We need the post between the two end plates of a gantry's riser. There are four risers a gantry, so 400 posts a year.

The riser stands exactly 100 mm high, and each end plate is 9.5 mm thick. From the post's axis, four M6 screws enter each end on a 25 × 25 mm square and reach 11 mm in. The lower plate is held to the table by M6 screws at 75 × 50 mm, with heads 10 mm across; leave them clear, and stay within 60 mm square.

Customers like to hang cable clips and small sensors on the sides, with T-nuts of the common 25 mm series.

Load: 400 N down, and 120 N sideways at the top. Clean, dry rooms.

T-nuts on the sides call for a T-slot section, and 400 posts are only 32 m of bar a year. So I take a 50 mm square extrusion in 6063-T6 with two slots a side, saw it, and face it to 81 mm. Facing matters, because the ends set the riser's height and keep it upright.

The section already holds four 5 mm holes on the 25 mm square. They are the core holes for M6, so each end is only tapped, 13 mm deep: 2 mm more than the screws reach. The holes run right through, and the tap never meets a bottom.

At 50 mm the post's side stands 7.5 mm from the heads of the foot screws. The sideways load bends it with 120 × 81 = 9.7 N m at the foot, little for a section this wide, so the core stays hollow.

The model, in CadQuery:

```python
"""Riser column."""

import cadquery as cq

GRID = 25
PITCH = {2: 0.4, 2.5: 0.45, 3: 0.5, 6: 1}
RISER_H = 100
PLATE_T = 9.5
COLUMN_W, COLUMN_R, COLUMN_H = 50, 1.6, RISER_H - 2 * PLATE_T
T_SLOT = [(3.25, 0), (3.25, 2.2), (7.2, 2.2), (7.2, 3.7), (2.9, 8)]  # half width and depth of a 25-series slot
COLUMN_VOID = [(22.8, 3.1), (20.4, 3.1), (15.5, 8), (9.5, 8)]  # an eighth of the hollow core
COLUMN_THREAD = 13


def drill(z, d, depth):
    """Four round tools on the grid, from z upwards."""
    return cq.Workplane("XY", origin=(0, 0, z)).rarray(GRID, GRID, 2, 2).circle(d / 2).extrude(depth)


def both_sides(half):
    """Corners of the right half, and their mirror images on the left."""
    return half + [(-x, y) for x, y in reversed(half)]


slot = (
    cq.Workplane("XY")
    .polyline(both_sides([(w, COLUMN_W / 2 - deep) for w, deep in T_SLOT]))
    .close()
    .extrude(COLUMN_H)
)
quarter = COLUMN_VOID + [(b, a) for a, b in reversed(COLUMN_VOID)]
void = (
    cq.Workplane("XY")
    .polyline(both_sides([(a, -b) for a, b in reversed(quarter)] + quarter))
    .close()
    .extrude(COLUMN_H)
)

column = cq.Workplane("XY").rect(COLUMN_W, COLUMN_W).extrude(COLUMN_H).edges("|Z").fillet(COLUMN_R)
for angle in (0, 90, 180, 270):
    for x in (-GRID / 2, GRID / 2):
        column = column.cut(slot.translate((x, 0, 0)).rotate((0, 0, 0), (0, 0, 1), angle))

result = (
    column.cut(void)
    .cut(drill(0, 6 - PITCH[6], COLUMN_H))
    .cut(drill(0, 6, COLUMN_THREAD))
    .cut(drill(COLUMN_H - COLUMN_THREAD, 6, COLUMN_THREAD))
)
```
